Grease for a carriage's four bearing blocks should come from one place. Please design the block that joins the supply to the distributor.

It hangs under the carriage (z = 0) from two M5 screws, 22 mm apart along the travel. The line through them is y = 0, and the carriage's edge lies at y = -11. A grease cartridge, 22 mm across with an M6 thread, screws in along the travel. An M6 grease nipple must be reachable from the carriage's edge. The distributor has an M5 thread and an 8 mm hexagon, 14 long. It points inward over a rail whose side is at y = 14.5 and whose top is at z = -15.

The beam's top lies at z = -33. Pressure comes from a hand gun, and the workshop is dusty. One per carriage, 150 a year.

The two heights conflict. The 22 mm cartridge needs its axis more than 11 mm below the carriage, while the distributor must pass above the rail. So the inlet lies at z = -17 and the outlet at z = -7, where the hexagon clears the rail by 3.4 mm.

Straight drilled holes join them in a block of 6061, 40 × 22 × 28 mm, milled from bar. A 4 mm gallery runs in from the cartridge, and the nipple's 3 mm hole meets it from the outer face. A 3 mm hole drilled up from below crosses the gallery and rises to the outlet. Its open end is tapped M5 for a plug.

The outer face is flush with the carriage's edge, so a grease gun reaches the nipple. The M5 mounting threads are 8 mm deep and stop above the gallery.

Cartridge and nipple share the gallery, and a hand gun can reach about 400 bar, which could burst the plastic cartridge. So an M6 check valve rated for 400 bar is screwed into the inlet, and the cartridge into the valve. It opens toward the block, with a spring weak enough for the cartridge's own pressure. The cartridge stands farther out along the travel by the valve's length.

The model, in CadQuery:

```python
"""Lube block."""

import cadquery as cq

X, Y, Z = cq.Vector(1, 0, 0), cq.Vector(0, 1, 0), cq.Vector(0, 0, 1)
PITCH = {5: 0.8, 6: 1}
LUBE = (40, 22, 28)
LUBE_SCREW_X = 11


def drilled(at, way, d, depth):
    return cq.Workplane(cq.Plane(origin=at, normal=way)).circle(d / 2).extrude(depth)


def pilot(m, depth):
    """Diameter and depth of the drilled hole under a thread."""
    return round(m - PITCH[m] + 0.01, 1), depth + 3.5 * PITCH[m]


def tapped(at, way, m, depth):
    return drilled(at, way, m, depth).union(drilled(at, way, *pilot(m, depth)))


LUBE_Z, NIPPLE_X, OUTLET_Z = -17, 6, -7


def lube_holes():
    """Cartridge, through a check valve in the inlet, and nipple feed one gallery; a rising hole, plugged below, takes the grease to the distributor over the rail"""
    inlet = (-LUBE[0] / 2, 0, LUBE_Z)
    nipple = (NIPPLE_X, -LUBE[1] / 2, LUBE_Z)
    plug = (0, 0, -LUBE[2])
    outlet = (0, LUBE[1] / 2, OUTLET_Z)
    return [
        *[tapped((x, 0, 0), -Z, 5, 8) for x in (-LUBE_SCREW_X, LUBE_SCREW_X)],
        drilled(inlet, X, 4, LUBE[0] / 2 + NIPPLE_X + 3),
        drilled(nipple, Y, 3, LUBE[1] / 2 + 1),
        drilled(plug, Z, 3, LUBE[2] + OUTLET_Z + 1.5),
        drilled(outlet, -Y, 3, LUBE[1] / 2 + 2),
        tapped(inlet, X, 6, 8),
        tapped(nipple, Y, 6, 7),
        tapped(plug, Z, 5, 6),
        tapped(outlet, -Y, 5, 6),
    ]


block = cq.Workplane("XY").rect(LUBE[0], LUBE[1]).extrude(-LUBE[2])
for hole in lube_holes():
    block = block.cut(hole)

result = block
```
